Four switch poles stand in a row and their rotors turn together. This cap closes one side of a rotor, carries it in the housing and drives the next one. Distances run from the rotor's mid-plane, angles from the line of its blades.

- Rotor: two bosses end at 12.2 mm, 11.3 mm from the axis at ±90°, with a 6.6 mm hole and a 7 × 6.6 mm slot, both 11 mm deep.
- Blades: their backs lie at 10.5 mm and must not lift. Within 7 mm of the axis a spring clip reaches 11.7 mm.
- Housing: a 26.3 mm bore from 15.5 to 17.5 mm.
- Next rotor's socket: eight grooves between radii 8.2 and 10.5, 3.8 mm wide, ending at 21.5 mm. One opposite pair, at 32°, is 2.6 mm wide.
- 21 Nm if a contact further on has welded.
- Round the cap the housing leaves a radius of 17 mm.
- 80,000 a year.

Bearing, drive and lid for the blades are one moulding, parted at its flange. Glass-filled PBT insulates one pole from the next and holds its size in the bearing.

- The 33 mm flange sits on the rotor's bosses. Two ledges reach down from it to 0.15 mm above the blades, outside the clip.
- The journal is 26 mm, with 0.15 mm round it.
- The pegs are 6.66 mm, a light press fit. At 21 Nm each carries 21 / (2 × 0.0113) = 930 N, or 29 MPa on 32 mm².
- Eight teeth, six of them 3.6 mm wide, have 0.1 mm on either side. If all share the load they bear at 21 / 0.00925 / (8 × 2.1 × 3.8) = 36 MPa.
- One opposite pair is only 2.4 mm wide. A full tooth cannot enter the narrow grooves, so the rotors go together only in step.
- A 12 mm bore leaves 2 mm of wall under the teeth. With two pockets behind the journal most of the cap is 2 to 3 mm thick. Between the pockets, under the pegs, 5.2 mm remain, which can sink or hide voids: saw the first mouldings through there.

CAD program (CadQuery, mm):

```python
"""Spline cap."""

from math import cos, radians, sin, tan
import cadquery as cq

SIDE = "YZ"
DRAFT = 0.5
PITCH = 35
ON = 90
FREE_PLAY = 46  # degrees that the drive turns before it takes the rotors along
STROKE = ON - FREE_PLAY
BRIDGE_OFF = 26 - STROKE  # slope of the blades under this cap when the switch is off
SPLINE_OFF = 14  # slope of the narrow pair of teeth when the switch is off
WALL = 2
HUB_R = 13
SPLINE_TIP, SPLINE_ROOT, SPLINE_W, MASTER_W, SPLINES, SPLINE_LONG = 10.3, 8, 3.6, 2.4, 8, 3.8
HALF = PITCH / 2
BAR_T = 3
CONTACT_X = 6.5
BLADE_T = 2.5
LEDGE_GAP = BAR_T / 2 + BLADE_T + 0.15
LEDGE_W = 5
CAP_LEDGE = (12.5, 15.5)
CAP_R = 16.5
CAP_FACE = 12.2
PEG_AT = 11.3
PEG_D = 6.6
PEG_LONG, PEG_CORE = 7, 2


def cone(r, start, end, z=0, draft=DRAFT):
    """A round body along X from start to end; it narrows on the way by the draft."""
    long = abs(end - start)
    way = cq.Vector(1 if end > start else -1, 0, 0)
    body = cq.Solid.makeCone(r, r - long * tan(radians(draft)), long, cq.Vector(start, 0, z), way)
    return cq.Workplane(obj=body)


def polar(r, angle):
    return r * cos(radians(angle)), r * sin(radians(angle))


def spline(turn, start, end):
    """The teeth that drive the next rotor. One opposite pair is narrower, so that the rotors go together only in step."""
    teeth = cq.Workplane(SIDE)
    for n in range(SPLINES // 2):
        teeth = teeth.union(
            cq.Workplane(SIDE, origin=(start, 0, 0))
            .transformed(rotate=(0, 0, turn + n * 360 / SPLINES))
            .rect(3 * SPLINE_TIP, SPLINE_W if n else MASTER_W)
            .extrude(end - start, taper=DRAFT)
        )
    return teeth.intersect(cone(SPLINE_TIP, start, end)).union(cone(SPLINE_ROOT, start, end))


def rotor_cap(ledge):
    """Journal, flange, ledges and pegs."""
    flange_end = HALF - WALL - 0.2
    flange = cone(CAP_R, CAP_FACE, flange_end)
    journal = (
        cq.Workplane(SIDE, origin=(flange_end, 0, 0))
        .circle(HUB_R)
        .extrude(HALF - 0.1 - flange_end)
    )
    ledge_at = sum(ledge) / 2
    ledge_face = CONTACT_X + LEDGE_GAP
    ledges = (
        cq.Workplane(SIDE, origin=(ledge_face, 0, 0))
        .pushPoints([(ledge_at, 0), (-ledge_at, 0)])
        .rect(ledge[1] - ledge[0], LEDGE_W)
        .extrude(CAP_FACE - ledge_face)
    )
    peg_r = PEG_D / 2 + 0.03
    peg_end = CAP_FACE - PEG_LONG
    slope = tan(radians(DRAFT))
    chamfer = 0.4
    peg = (
        cq.Workplane("XY", origin=(0, 0, PEG_AT))
        .polyline(
            [
                (CAP_FACE, 0),
                (CAP_FACE, peg_r),
                (peg_end + chamfer, peg_r - (PEG_LONG - chamfer) * slope),
                (peg_end, peg_r - PEG_LONG * slope - chamfer),
                (peg_end, 0),
            ]
        )
        .close()
        .revolve(360, (0, 0, 0), (1, 0, 0))
    )
    cap = flange.union(journal).union(ledges).union(peg).union(peg.mirror("XY"))
    for z in (PEG_AT, -PEG_AT):
        cap = cap.cut(cone(PEG_CORE / 2, peg_end, CAP_FACE, z, 2 * DRAFT))
    return cap


part = (
    rotor_cap(CAP_LEDGE)
    .union(spline(SPLINE_OFF - BRIDGE_OFF, HALF - 0.1, HALF + SPLINE_LONG))
    .cut(cone(6, HALF + SPLINE_LONG, CAP_FACE + 2))
)

for turn in (0, 180):
    pocket = (
        cq.Workplane(SIDE, origin=(CAP_FACE, 0, 0))
        .moveTo(*polar(7.6, turn - 68))
        .lineTo(*polar(HUB_R - 1.8, turn - 68))
        .threePointArc(polar(HUB_R - 1.8, turn), polar(HUB_R - 1.8, turn + 68))
        .lineTo(*polar(7.6, turn + 68))
        .threePointArc(polar(7.6, turn), polar(7.6, turn - 68))
        .close()
        .extrude(3)
    )
    part = part.cut(pocket)

result = part
```
